- Closes the underside of a serving robot's head, above the upper tray; a loudspeaker sounds through it.
- Datum: middle of the head's lower front edge, on the plane of its underside; x rearward, z up into the head.
- Frame: a sheet at z = 12, parallel to the underside, with M4 nuts at (42, ±145) and (98, ±145).
- Loudspeaker: centre at (70, 70), facing down, cone 44 mm across.
- Head shell: inner wall at about y = ±212 and x = 169.
- Pillar covers rise into the head on both sides, from y = ±174 outward. On the plane of the underside they reach back to x = 72 at their inner edge and about 84 at the outer. Up to their tops, about 2 mm higher, they lean back another 0.5 to 0.7 mm.
- Small children see it from below. Hands reaching for dishes may knock it.
- Needed each year: 2,000.

Apart from its fixings this is a flat panel, so 2.5 mm ABS from a simple mould that opens downward is enough. The frame lies 12 mm higher, and that gap has to be bridged at the screws. Four hollow pockets, 14 mm across outside, rise to the frame. The M4 heads sit at their tops, 9.5 mm up, out of a small child's sight, and the pockets hold the panel at the right distance.

Under the loudspeaker are seven slots of 38 x 3 mm. They open 784 mm², about half the cone's area, and are narrow enough to keep fingers out.

The front edge is straight between the pillars. Behind them the panel widens to the head shell, and there it keeps 1 to 1.5 mm from the pillar covers at the underside. They lean back as they rise, which leaves 0.5 to 0.9 mm at their tops, so the panel still clears them. It stays 1.4 mm inside the shell's wall, so it can be taken down from below without touching the shell.

The part in build123d (millimetres):

```python
"""Chin cover."""

import functools
import math
from build123d import *

BASE_PLAN = (243, 222, 132, 1800, 1000)
MAST_PLANS = {250: BASE_PLAN, 450: (243, 222, 131, 1900, 1000), 650: (242, 221.5, 124, 2400, 1000),
              850: (240, 219.5, 111, 3200, 1000), 1050: (236, 215.5, 100, 4000, 1000), 1250: (231, 209, 95, 4000, 1000)}
WALL = 3  # white shells, tub and trays
THIN = 2.5  # black covers
GAP = 0.5  # seams
FAR = 300  # beyond the skin on every side
PILLAR_W = 85
PILLAR_Y = 190
PILLAR_BEVEL = 19
CHIN_X = 64
ARCH_R = 15
CHIN_SCREWS, CHIN_RISE = [(x, y) for x in (42, 98) for y in (-145, 145)], 12
SPEAKER_AT = (70, 70)
LOW = (Align.CENTER, Align.CENTER, Align.MIN)


def slope(degrees):
    return math.tan(math.radians(degrees))


def corner_centre(plan):
    """The centre of the corner arc that is tangent to the side arc and the end arc."""
    a, b, r, side_r, end_r = plan
    side, end = Vector(0, b - side_r), Vector(a - end_r, 0)
    way, apart = (end - side).normalized(), (end - side).length
    along = ((side_r - r) ** 2 - (end_r - r) ** 2 + apart ** 2) / (2 * apart)
    return side + way * along + Vector(way.Y, -way.X) * math.sqrt((side_r - r) ** 2 - along ** 2)


def plan_face(plan, inset=0):
    """A plan of eight tangent arcs, drawn in by inset."""
    centre = corner_centre(plan)
    a, b, r, side_r, end_r = (size - inset for size in plan)
    p = centre + (centre - Vector(0, b - side_r)).normalized() * r
    q = centre + (centre - Vector(a - end_r, 0)).normalized() * r
    points = [(q.X, -q.Y), (q.X, q.Y), (p.X, p.Y), (-p.X, p.Y), (-q.X, q.Y), (-q.X, -q.Y), (-p.X, -p.Y), (p.X, -p.Y)]
    with BuildSketch() as face:
        with BuildLine():
            for start, end, radius in zip(points, points[1:] + points[:1], (end_r, r, side_r, r) * 2):
                RadiusArc(start, end, -radius)
        make_face()
    return face.sketch


def outline(corners, inset=0):
    """A polygon of (p, q, radius) corners, drawn in by inset."""
    points = [Vector(p, q) for p, q, _ in corners]
    turn = math.copysign(1, sum(a.cross(b).Z for a, b in zip(points, points[1:] + points[:1])))
    moved, radii = [], []
    for k, (_, _, radius) in enumerate(corners):
        ways = [(b - a).normalized() for a, b in ((points[k - 1], points[k]), (points[k], points[(k + 1) % len(points)]))]
        first, second = (Vector(-way.Y, way.X) * turn for way in ways)
        moved.append(points[k] + (first + second) * inset / (1 + first.dot(second)))
        radii.append(radius and radius - math.copysign(1, ways[0].cross(ways[1]).Z * turn) * inset)
    with BuildSketch() as face:
        Polygon(*(moved if turn > 0 else moved[::-1]), align=None)
        for point, radius in zip(moved, radii):
            if radius:
                fillet(face.vertices().sort_by_distance(point)[0], radius)
    return face.sketch


def mirrored(half):
    """The corners of an outline that is symmetric about p = 0."""
    return half + [(-p, q, radius) for p, q, radius in half[::-1]]


def drafted(shape, start, end, draft=0, inset=0, plane=Plane.XY):
    """A plan or a list of corners, drawn from start to end along the plane's normal and narrowing by the draft on the way."""
    face = plan_face if isinstance(shape, tuple) else outline
    with BuildPart() as body:
        if draft:
            ends = (start, inset), (end, inset + abs(end - start) * slope(draft))
            loft([plane.offset(at) * face(shape, by) for at, by in ends], ruled=True)
        else:
            extrude(plane.offset(start) * face(shape, inset), end - start, dir=plane.z_dir)
    return body.part


def peg(d, length, draft=1):
    """A round boss or core pin from z = 0 to length, d across at z = 0, narrowing by the draft."""
    with BuildPart() as body:
        Cone(d / 2, d / 2 - length * slope(draft), length, align=LOW)
    return body.part


def moulding(form, room):
    """A moulded piece is its outer form less the room that the core leaves."""
    with BuildPart() as piece:
        add(form)
        add(room, mode=Mode.SUBTRACT)
    return piece.part


def inner_width(y):
    """A pillar cover's depth from front to rear at y: its rear wall is bevelled, so it narrows toward the robot's middle."""
    return PILLAR_W - (215 - y) * slope(PILLAR_BEVEL)


@functools.cache
def chin_cover_bodies():
    """The head's underside, in its own sloping frame."""
    with BuildPart() as form:
        add(Pos(-CHIN_X, 0, 0) * drafted(MAST_PLANS[1050], 0, CHIN_RISE + 1, inset=WALL + 1.4))
        tip = PILLAR_Y - ARCH_R - 1 - GAP
        add(drafted([(x, y, r) for y, x, r in mirrored([(tip, 0.6, 0), (tip, inner_width(tip) + 3, 0), (230, inner_width(230) + 3.5, 0), (230, FAR, 0)])], -1, CHIN_RISE + 2), mode=Mode.INTERSECT)
        with BuildSketch(Plane.XY.offset(-1)), Locations(SPEAKER_AT), GridLocations(6, 0, 7, 1):
            SlotOverall(38, 3, rotation=90)  # speaker grille
        extrude(amount=THIN + 2, mode=Mode.SUBTRACT)
        for x, y in CHIN_SCREWS:
            add(Pos(x, y, -1) * peg(9.5, CHIN_RISE - THIN + 1), mode=Mode.SUBTRACT)
            add(Pos(x, y, CHIN_RISE - 4) * peg(5, 6), mode=Mode.SUBTRACT)
    with BuildPart() as room:
        with Locations((0, 0, THIN)):
            Box(2 * FAR, 2 * FAR, FAR / 2, align=LOW)
        for x, y in CHIN_SCREWS:
            add(Pos(x, y, 1) * peg(14, CHIN_RISE - 1), mode=Mode.SUBTRACT)
    return form.part, room.part


result = moulding(*chin_cover_bodies())
```
